A gantry's end plate runs in a long slot in a machine's cover. Thin bands close the slot before and behind it, and need a ledge along both edges to lie on.

- Datum: the top cover's edge. The slot is 29 mm wide, from there to the inner face of the side panel's flange, which reaches 10 mm down.
- The bands are 27 mm wide and 1 mm thick, and lie level with the cover's underside.
- The end plate fills the slot from 6 to 21 mm. The draw bars that join the bands to it hang 8 mm down below them, from 7 to 22 mm. Nothing may touch plate or bars.
- The ledges run for about 2.9 m on each side of the machine.
- The bands slide at up to 1.7 m/s, drawn by a 25 N spring.
- Cover and panel are painted sheet. No screw heads may show.
- 960 a year, if each ledge is made in two lengths.

One strip can serve both edges if it is turned. It is 10 x 5 mm PVC, which is smooth enough for the band to slide on and can be glued to painted sheet.

Flat under the top cover, 6 mm of its width is glued and 4 mm stands into the slot. That leaves 2 mm to the end plate. On edge against the panel's flange it takes up 5 mm and leaves 3 mm to the end plate and 2 mm to the draw bars. The centred band then rests on 3 mm at one edge and 4 mm at the other.

Each strip is sawn to 1,440 mm. Two in line with a 10 mm gap make 2,890 mm, are easy to handle while gluing, and have room to expand. There are no holes, so a single saw stop makes every piece.

The model, in build123d:

```python
"""Band track, drawn flat about its own middle. That lies 1 mm back from the top cover's edge under the cover, and 26.5 mm out from it on the panel's flange."""

import math
from functools import cache
from build123d import *

TRACK_LENGTH = 1440
X, Y, Z = Vector(1, 0, 0), Vector(0, 1, 0), Vector(0, 0, 1)
ADD = Mode.ADD


def both(half):
    return -half, half


def rectangle(us, vs, r=0):
    (u0, u1), (v0, v1) = sorted(us), sorted(vs)
    return [(u0, v0, r), (u1, v0, r), (u1, v1, r), (u0, v1, r)]


def outline(corners):
    """The face within corners (u, v) or (u, v, radius)."""
    points, bends = [Vector(c[0], c[1]) for c in corners], []
    for k, corner in enumerate(corners):
        p, r = points[k], corner[2] if len(corner) > 2 else 0
        a, b = (points[k - 1] - p).normalized(), (points[(k + 1) % len(points)] - p).normalized()
        half = math.radians(a.get_angle(b)) / 2
        bends.append([p + a * (r / math.tan(half)), p + (a + b).normalized() * (r / math.sin(half) - r), p + b * (r / math.tan(half))] if r else [p])
    edges = []
    for bend, after in zip(bends, bends[1:] + bends[:1]):
        if len(bend) == 3:
            edges.append(Edge.make_three_point_arc(*bend))
        if (after[0] - bend[-1]).length > 1e-5:
            edges.append(Edge.make_line(bend[-1], after[0]))
    return Face(Wire(edges))


def slab(view, span, corners, mode=ADD):
    """Extrudes an outline (or a face) drawn in the view "xy", "xz" or "yz" over a span of the third axis."""
    plane, way = {"xy": (Plane.XY, Z), "xz": (Plane.XZ, Y), "yz": (Plane.YZ, X)}[view]
    low, high = sorted(span)
    face = outline(corners) if isinstance(corners, list) else corners
    extrude(Pos(way * low) * (plane * face), amount=high - low, dir=way, mode=mode)


def block(xs, ys, zs, mode=ADD, r=0):
    slab("xy", zs, rectangle(xs, ys, r), mode)


@cache
def make_band_track():
    with BuildPart() as track:
        block(both(TRACK_LENGTH / 2), both(5), both(2.5))
    return track.part


result = make_band_track()
```
